To work an air valve by hand, a slider presses a pin down 1.1 mm, and the pin moves the pilot armature 0.3 mm. Heights count from the face under the pin's return spring (3.1 mm outside, 0.4 mm wire, 5 mm long fitted): the armature waits at -3 mm behind a 2.2 mm hole, a 3.6 mm bore ends at 6.8 mm with a 2 x 1 O-ring in its last millimetre, a 2.2 mm hole leads on to 9.1 mm, and the slider's underside lies at 10.7 mm, with a 1.8 mm hole by which the pin must hold it at off. A glued rubber tip, with a shank of 1.1 x 2 mm and a head 2 mm long, takes up surplus travel; a finger pushes the slider across the pin with up to 25 N, and 160,000 pins are needed a year.

The pin has to turn the slider's push into a short stroke, seal, and hold the slider at off. Its upper end is 2 mm across, which squeezes the O-ring to 0.8 mm, or 20%. A dome of 1.8 mm radius stands 0.24 mm into the slider's hole: enough to hold it, and round enough to be pushed out.

A collar, 3.35 mm across and 0.6 mm thick, sits on the spring. Below it a 1.9 mm stem runs down inside the spring. It is 5.7 mm long, so the rubber tip ends 0.3 mm above the armature. The 1.1 mm of travel then closes this gap, moves the armature 0.3 mm and leaves 0.5 mm for the rubber. The tip's shank is glued into a hole of 1.15 x 2.3 mm.

At 25 N, the dome bends the pin over 1.6 mm: 40 N mm / 0.785 mm³ = 51 MPa. C360 brass carries that and turns cleanly at this size; it is nickel-plated.

CAD program (build123d, mm):

```python
"""Override pin. Its z = 0 is the collar's underside, 5 mm above the face under the spring."""

from math import sqrt
from build123d import *

RAIL_TOP = 10.5
SLIDER_HOLE = 1.8
ROOF = RAIL_TOP + 0.2
PIN_TIP, PIN_DOME, PIN_COLLAR, PIN_STEM, PIN_STEM_L = 2, 1.8, (3.35, 0.6), 1.9, 5.7
PIN_TOP = ROOF + PIN_DOME - sqrt(PIN_DOME ** 2 - SLIDER_HOLE ** 2 / 4)  # the dome sits in the slider's hole, and so holds it at off
BUFFER_SHANK = (1.1, 2)
BUFFER_HOLE = 1.15
PIN_SPRING = (3.1, 0.4, 5)  # springs as outside diameter, wire, fitted length
UP, DOWN = (Align.CENTER, Align.CENTER, Align.MIN), (Align.CENTER, Align.CENTER, Align.MAX)


def holes(places, d, depth, out=(0, 0, 1)):
    with Locations(*[Plane(place, z_dir=out) for place in places]):
        Cylinder(d / 2, depth, align=DOWN, mode=Mode.SUBTRACT)


tip, top = PIN_TIP / 2, PIN_TOP - PIN_SPRING[2]
with BuildPart() as pin:
    with BuildSketch(Plane.XZ):
        with BuildLine():
            side = Polyline((0, top), (0, 0), (tip, 0), (tip, top - PIN_DOME + sqrt(PIN_DOME ** 2 - tip ** 2)))
            RadiusArc(side @ 1, side @ 0, -PIN_DOME)
        make_face()
    revolve()
    Cylinder(PIN_COLLAR[0] / 2, PIN_COLLAR[1], align=UP)
    Cylinder(PIN_STEM / 2, PIN_STEM_L, align=DOWN)
    holes([(0, 0, -PIN_STEM_L)], BUFFER_HOLE, BUFFER_SHANK[1] + 0.3, (0, 0, -1))

result = pin.part
```
